A motor's steel mounting plate, 5 mm thick, is steadied sideways during fitting by an upright pin that enters a fork in a ledge on the machine, and this part joins the pin to the plate. Take the plate's front face and its straight vertical side edge as datums: the pin is 5 mm in diameter and 20 mm long, stands 28 mm out from the edge and 16 mm behind the front face, and must pass up through the ledge, whose underside is 8 mm below the top of that 55 mm long edge. Nothing may stand in front of the plate's front face; a fitter may let 280 N lean sideways on the pin, the site is wet and dusty, and 3,000 are needed yearly.

The pin needs a level surface behind the plate, and the plate offers only an edge to hold on to. A bent angle gives both. It is laser-cut from 4 mm S235, bent, welded to the edge and painted with the plate.

The long leg runs 46 mm down the edge, flush with the front face. The short leg reaches 26 mm back, which leaves 10 mm of steel behind the pin's centre. The part is 39 mm wide, so 11 mm remains outside that centre.

A side load of 280 N acts 14 mm behind the long leg's middle. On the 38 mm of straight leg that is 280 × 14 × 6 / (38 × 16) = 39 MPa at the weld. It also acts 31 mm above that leg's middle, which adds 280 × 31 × 6 / (4 × 38²) = 9 MPa. The 5.1 mm pin hole is drilled after bending, so the bend's error does not shift it. The two outer corners are cut off by 7 and 4 mm.

The part in FreeCAD (millimetres):

```python
"""Stop angle. Its outer corner along -X from the origin, the long leg down (-Y) and the short one toward -Z.

The plate's side edge is at x = 0 and its front face at z = 0; y = 0 lies 9 mm below the top of that edge.
"""

import math

import FreeCAD as App
import Part
from FreeCAD import Vector

STOP_T = 4
ANGLE_W = 39
ANGLE_H = 46
ANGLE_REACH = 26
ANGLE_BEND_R = 4
ANGLE_CHAMFERS = (7, 4)
PIN_HOLE_D = 5.1
PIN_X = 28
PIN_BACK = 16


def edges_at(shape, point):
    """The edges whose middle is at the point."""
    return [e for e in shape.Edges if e.CenterOfMass.distanceToPoint(point) < 1e-4]


t, r = STOP_T, ANGLE_BEND_R
c = -(r + t)  # y and z of the bend's axis
k = math.sqrt(0.5)
section = Part.Wire([
    Part.makeLine(Vector(0, c, 0), Vector(0, -ANGLE_H, 0)),
    Part.makeLine(Vector(0, -ANGLE_H, 0), Vector(0, -ANGLE_H, -t)),
    Part.makeLine(Vector(0, -ANGLE_H, -t), Vector(0, c, -t)),
    Part.Arc(Vector(0, c, -t), Vector(0, c + r * k, c + r * k), Vector(0, -t, c)).toShape(),
    Part.makeLine(Vector(0, -t, c), Vector(0, -t, -ANGLE_REACH)),
    Part.makeLine(Vector(0, -t, -ANGLE_REACH), Vector(0, 0, -ANGLE_REACH)),
    Part.makeLine(Vector(0, 0, -ANGLE_REACH), Vector(0, 0, c)),
    Part.Arc(Vector(0, 0, c), Vector(0, c + (r + t) * k, c + (r + t) * k), Vector(0, c, 0)).toShape(),
])
angle = Part.Face(section).extrude(Vector(-ANGLE_W, 0, 0))
angle = angle.makeChamfer(ANGLE_CHAMFERS[0], edges_at(angle, Vector(-ANGLE_W, -ANGLE_H, -t / 2)))
angle = angle.makeChamfer(ANGLE_CHAMFERS[1], edges_at(angle, Vector(-ANGLE_W, -t / 2, -ANGLE_REACH)))
angle = angle.cut(Part.makeCylinder(PIN_HOLE_D / 2, t + 2, Vector(-PIN_X, 1, -PIN_BACK), Vector(0, -1, 0)))

result = angle
Part.show(result)
```
